A pair of angular contact bearings takes the thrust of a ball screw. Design the part that clamps their outer rings and also carries the slide's rear bumper. Distances in mm, forwards from the bearings' front face.

- Housing: internal thread M24 x 1, from 1.5 to 6.
- Outer ring: flat from 18.4 to 21.4 across. All inside 17.8, the seals and the inner ring, must stay free.
- The screw's collar, 11.5 across, turns in the middle.
- Bumper: 19.9 across with a 16.6 bore, 3 long, with a bead 20.7 x 0.7 at its foot. Its front must stand at 7.5.
- Load: 720 N forwards from the bearings.
- It is tightened from the front, before the screw and the bumper go in.
- 600 a year, greased surroundings.

All its working shapes are round, so it is turned from free-cutting 11SMnPb30 bar, threaded M24 x 1 and blackened. It is 6 mm thick and ends flush with the housing's thread.

A recess 19.6 across and 1 deep at the rear keeps it off the seals and the inner ring. It presses on the outer ring only, from 19.6 to 21.4. That is 58 mm², so 720 N makes 12 MPa. The 12.5 bore leaves 0.5 mm round the turning collar.

The front recess is 20 across and 1.5 deep, which sets the bumper's front at 7.5. An undercut of 20.8 x 0.8 holds its bead. Between the two recesses 3.5 mm of steel remain.

A pin spanner turns it by two 2.5 mm holes, 8 mm from the axis. The bumper partly covers them, so it is snapped in after tightening.

The part in OpenSCAD (millimetres):

```openscad
// Bearing retainer. The front recess takes the bumper, the rear one clears the inner ring.
//
// X runs rearwards from its front face, so the bearings' front face lies at x = 6.

$fn = 96;
eps = 0.01;

MOUTH = 0.2;  // chamfer at the mouth of the bumper's recess
BUMPER_D = 20;
BUMPER_SINK = 1.5;
BEAD_D = 20.8;  // the undercut that the bumper's bead snaps into
BEAD_L = 0.8;
THREAD_CHAMFER = 0.7;
RETAINER_THREAD = 24;
RETAINER_L = 6;
RETAINER_BORE = 12.5;
RETAINER_RELIEF_D = 19.6;
RETAINER_RELIEF_L = 1;
SPANNER_HOLE_D = 2.5;
SPANNER_HOLE_R = 8;

// Sunk along +z from a face at z = 0.
module bumper_recess() {
    r = BUMPER_D / 2;
    rotate_extrude()
        polygon([
            [0, -eps],
            [r + MOUTH + eps, -eps],
            [r, MOUTH],
            [r, BUMPER_SINK - BEAD_L],
            [BEAD_D / 2, BUMPER_SINK - BEAD_L],
            [BEAD_D / 2, BUMPER_SINK],
            [0, BUMPER_SINK]
        ]);
}

// The threaded ring, chamfered at both ends.
module ring() {
    r = RETAINER_THREAD / 2;
    bore = RETAINER_BORE / 2;
    rotate_extrude()
        polygon([
            [bore, 0],
            [r - THREAD_CHAMFER, 0],
            [r, THREAD_CHAMFER],
            [r, RETAINER_L - THREAD_CHAMFER],
            [r - THREAD_CHAMFER, RETAINER_L],
            [bore, RETAINER_L]
        ]);
}

module retainer() {
    // The axis runs along z here, from the front face to the rear one.
    rotate([0, 90, 0])
        difference() {
            ring();
            translate([0, 0, RETAINER_L - RETAINER_RELIEF_L])
                cylinder(d = RETAINER_RELIEF_D, h = RETAINER_RELIEF_L + eps);
            bumper_recess();
            for (side = [-1, 1])
                translate([0, side * SPANNER_HOLE_R, -eps])
                    cylinder(d = SPANNER_HOLE_D, h = RETAINER_L + 2 * eps);
        }
}

retainer();
```
